- The smallest port of a vacuum system. Four admit the 6 mm shaft of a hand-turned flap, one admits nitrogen.
- Datum: its sealing face. The unit bolted on is CF16 to ISO 3669: 34 mm across, six M4 screws on a 27 mm circle, an 18.3 mm knife edge 0.65 mm under its face, and a 2 mm copper gasket 21.25 mm across.
- It enters a 12.1 mm hole in one of three stainless walls:
  - a chamber shell, 30 to 34 mm behind the face;
  - a 40 mm tube, 32 to 34 mm behind it at the centre line;
  - a thick ring, from 27 mm to a pocket floor at 35 mm.
- Load: a drive of up to 0.37 kg, 130 mm long.
- Ultra-high vacuum; bake at 150 °C.
- Make 50 a year.

One length can suit all three walls. At 35 mm the stem stands up to 1 mm proud inside the shell and the tube, and just reaches the floor of the ring's pocket. So a single part covers five places.

Flange and stem are turned from one 304L bar. A separate stem would need another vacuum-tight weld close to a knife edge only 18.3 mm across, and another leak test.

The stem is 12 mm outside with an 8 mm bore, which leaves 1 mm all round a 6 mm shaft. If the whole drive hung at its own tip, 157 mm from the ring, it would make 0.37 × 9.81 × 157 = 570 N mm. On a section modulus of 136 mm³ that is about 4 MPa.

The flange is 7.5 mm thick, with its M4 holes tapped right through. At the ring there is only about 20 mm behind it, too cramped for holding six nuts. The sealing face has the standard knife edge in a 21.4 mm recess.

The part in build123d (millimetres):

```python
"""Mini port."""

from collections import namedtuple
from math import cos, radians, sin, tan
from build123d import *

Flange = namedtuple("Flange", "od thick n bolt hole pcd recess knife tube bore gasket")
CF = {16: Flange(34, 7.5, 6, 4, 4.4, 27, 21.4, 18.3, 12, 8, 16),
      40: Flange(70, 12.7, 6, 6, 6.7, 58.7, 48.3, 41.9, 40, 36, 37),
      63: Flange(114, 17.5, 8, 8, 8.4, 92.2, 82.5, 77.2, 65, 61, 63.7),
      100: Flange(152, 20, 16, 8, 8.4, 130.3, 120.6, 115.3, 100, 96, 101.8),
      160: Flange(203, 22, 20, 8, 8.4, 181, 171.4, 166.1, 150, 144, 152.6),
      200: Flange(254, 24.5, 24, 8, 8.4, 231.8, 222.2, 216.9, 200, 194, 203.4)}
KNIFE_TIP = 0.65
KNIFE_FLOOR = 1.2
KNIFE_ANGLE = 20
EDGE = 0.8  # chamfer of turned rims
MINI_PORT = 35
STAINLESS = "stainless steel 304L"
CUT = Mode.SUBTRACT
PIECES = {}


def listed(entry):
    """Enters a piece in the parts list, under the name of its function."""
    def enter(make):
        folder = make.__name__.removeprefix("make_")
        words = [w.upper().replace("X", "x") if w[-1].isdigit() else w for w in folder.capitalize().split("_")]
        PIECES[" ".join(words)] = entry if "bought" in entry else {"folder": folder, **entry}
        return make
    return enter


def made(material=STAINLESS, finish="stainless", **more):
    return listed({"material": material, "finish": finish, **more})


def polar(r, angle):
    return r * cos(radians(angle)), r * sin(radians(angle))


def outline(points, plane=Plane.XY):
    area = sum(a[0] * b[1] - b[0] * a[1] for a, b in zip(points, [*points[1:], points[0]]))
    with BuildSketch(plane, mode=Mode.PRIVATE) as sketch:
        Polygon(*(points if area > 0 else points[::-1]), align=None)
    return sketch.sketch


def turn(points, arc=360, mode=Mode.ADD):
    """Feature: a half section of (radius, z), revolved about z."""
    revolve(outline(points, Plane.XZ), Axis.Z, arc, mode=mode)


def boss(d, z0, z1, at=((0, 0),), mode=Mode.ADD):
    """Feature: a cylinder from z0 to z1 at each (x, y)."""
    with Locations(*[(x, y, (z0 + z1) / 2) for x, y in at]):
        Cylinder(d / 2, abs(z1 - z0), mode=mode)


def bore(d, z0, z1, at=((0, 0),)):
    boss(d, z0, z1, at, CUT)


def circle_of(r, n, first=0):
    return [polar(r, first + k * 360 / n) for k in range(n)]


def rim(d, z0, z1, edge=EDGE):
    """Section points of a turned rim with both edges chamfered, from z0 up to z1."""
    return [(d / 2 - edge, z0), (d / 2, z0 + edge), (d / 2, z1 - edge), (d / 2 - edge, z1)]


def knife(size, bore_d, z=0, way=1):
    """Section points of a CF seat, from the bore to the recess wall; the metal lies toward way."""
    c = CF[size]
    deepest = KNIFE_TIP + (c.recess - c.knife) / 2 * tan(radians(KNIFE_ANGLE))
    points = [(bore_d / 2, KNIFE_FLOOR), (c.knife / 2 - 0.2, KNIFE_FLOOR), (c.knife / 2, KNIFE_TIP), (c.recess / 2, deepest), (c.recess / 2, 0)]
    return [(r, z + way * depth) for r, depth in points]


def bolt_circle(size):
    return circle_of(CF[size].pcd / 2, CF[size].n, 180 / CF[size].n)


def cf_disc(size, bore_d=0, tapped=False, thick=None):
    """Feature: a CF flange with its face on z = 0, looking down."""
    c = CF[size]
    thick = thick or c.thick
    turn([*knife(size, bore_d), *rim(c.od, 0, thick, EDGE if size > 16 else 0.3), (bore_d / 2, thick)])
    bore(c.bolt if tapped else c.hole, 0, thick, bolt_circle(size))


@made()
def make_mini_port():
    with BuildPart() as part:
        cf_disc(16, tapped=True)
        boss(CF[16].tube, CF[16].thick, MINI_PORT)
        bore(CF[16].bore, 0, MINI_PORT)
    return part.part


result = make_mini_port()
```
